- Four of these hold a stack of crates by its base edges while the next crate arrives below. They work in pairs and swing 30°.
- Datum: pivot axis; y away from the crates, z up. Pivot: 16 mm pin in a flanged bush, 18 mm outside, 11 mm long under its flange.
- Swung in: the crate's base lies at z 190, its edge at y -85, and must be carried 25 mm deep. A fixed 16 mm stop pin is at y -12, z 340; weight alone must hold the arm on it.
- Swung out: an M12 bolt for an air cylinder (up to 754 N) at y 145, z -39; a tie bar lies on a face at y 85, with two M6 at z -88 ±12.
- At y -35 it passes a window 24 mm wide, z 186 to 298.
- Load: 720 N on four; allow 360 N on one. The first crate alone is 80 N on four.
- Hosed. 120 a year.

With the toe inside the pivot, weight turns the arm inward, and a horn above rests on the stop pin. 360 N at 110 mm gives 40 N m, or 116 N at the pin 340 mm up. From the second crate on, this holds without air or spring.

The first crate is too light for that. Its 40 N on a pair gives 3.4 to 4.4 N m, while the two arms (1.6), their tie bar (2.3) and the cylinder's piston rod (1.4) turn outward with 5.3 N m. So the cabinet's designer is asked for a tension spring for each pair. From a hook on the end wall at y 165, z 180, below the horn's swing, it pulls up an M12 bolt in the arm that has no cylinder, on the side toward that wall. It pulls with at least 30 N when swung in, and stretches 77 mm more when swung out. At 138 mm from the pivot, 30 N takes 4.1 N m off the arms' own weight. The 1.2 N m left is less than the crate's 3.4, so with the spring the crate's weight holds the arms without air. The model doesn't have this spring yet; until it is fitted, the first crate needs air.

All interfaces lie in one plane, so the arm is a flat laser-cut plate of 12 mm 304. That suits the bush and leaves 6 mm each side in the window.

The toe must be thin to slip between crates: 5 mm at its tip, 8 mm at its root, 38 mm back. With 360 N at the tip, the root sees 13.7 N m over 128 mm³, or 107 MPa. Behind it a slope guides the crate's edge to the middle.

The pivot is reamed to 18 mm. The hole for the cylinder or the spring is tapped M12, and the tie's M6 holes are tapped 14 mm deep in the plate's edge. Every arm gets all the holes. The plate has no hand, so one piece fits all four corners.

CAD program (FreeCAD, mm):

```python
"""Holding arm."""

import math

import FreeCAD as App
import Part
from FreeCAD import Vector

CRATE_W = 550
ARM_T = 12  # arms and levers cut from plate
LEDGE_TOP = 200
CRANK_R = 200
PIN_D = 16
BUSH_D = 18
HOLD_STOP = (348, 730)
HOLD_Y, HOLD_Z, HOLD_SWING = 360, 390, 30
TOE_Y, TOE_Z, TOE_L = CRATE_W / 2 - 25, LEDGE_TOP + 2 * CRANK_R - 20, 38  # swung in; the slope behind each toe centres the crate
HOLD_TAIL, HOLD_TIE = (145, -39), (85, -88)  # from the pivot, swung out: the rod end's bolt, the tie's seat
TIE_H = 40
TIE_SCREWS = 24
SIDES = (-1, 1)  # lower and upper tie screw
X, Y, Z = Vector(1, 0, 0), Vector(0, 1, 0), Vector(0, 0, 1)


def outline(points, radii, x):
    """A plate's outline through its (y, z) corners, each rounded to its own radius."""
    corners = [Vector(x, y, z) for y, z in points]
    arcs = []
    for i, (p, r) in enumerate(zip(corners, radii)):
        u = (corners[i - 1] - p).normalize()
        v = (corners[(i + 1) % len(corners)] - p).normalize()
        half = u.getAngle(v) / 2
        t = r / math.tan(half)
        middle = p + (u + v).normalize() * (r / math.sin(half) - r)
        arcs.append((p + u * t, middle, p + v * t))
    edges = []
    for i, (start, middle, end) in enumerate(arcs):
        edges.append(Part.LineSegment(arcs[i - 1][2], start).toShape())
        edges.append(Part.Arc(start, middle, end).toShape())
    return Part.Wire(edges)


def holes(part, d, depth, way, points):
    """The part with holes from these points along the way."""
    for p in points:
        part = part.cut(Part.makeCylinder(d / 2, depth, p, way))
    return part


toe, seat, horn, top = TOE_Y - HOLD_Y, TOE_Z - HOLD_Z, HOLD_STOP[0] + PIN_D / 2 - HOLD_Y, HOLD_STOP[1] + 18 - HOLD_Z
heel = toe + TOE_L
swung_in = [(-24, -16), (-24, seat + 4), (heel, seat - 8), (toe, seat - 5), (toe, seat), (heel, seat), (heel + 14, seat + 24), (horn, seat + 50), (horn, top), (horn + 24, top), (26, 50)]
swing = App.Rotation(Z, -HOLD_SWING)
body = [tuple(swing.multVec(Vector(y, z, 0)))[:2] for y, z in swung_in]
tail = [(HOLD_TAIL[0] + 22, HOLD_TAIL[1] + 12), (HOLD_TAIL[0] + 14, HOLD_TAIL[1] - 20)]
lug = [(HOLD_TIE[0], HOLD_TAIL[1] - 6), (HOLD_TIE[0], HOLD_TIE[1] - TIE_H / 2)]

corners, sharp = [*body, *tail, *lug, (HOLD_TIE[0] - 28, lug[1][1]), (-16, -24)], [*body[3:6], lug[1]]
plate = Part.Face(outline(corners, [2 if p in sharp else 10 for p in corners], -ARM_T / 2))
arm = plate.extrude(X * ARM_T)
arm = holes(arm, BUSH_D, ARM_T, X, [Vector(-ARM_T / 2, 0, 0)])
arm = holes(arm, 12, ARM_T, X, [Vector(-ARM_T / 2, *HOLD_TAIL)])  # tapped M12, for the cylinder or the spring
for d, depth in ((5, 17), (6, 14)):
    arm = holes(arm, d, depth, -Y, [Vector(0, HOLD_TIE[0], HOLD_TIE[1] + s * TIE_SCREWS / 2) for s in SIDES])  # drilled, and tapped M6

result = arm
Part.show(result)
```
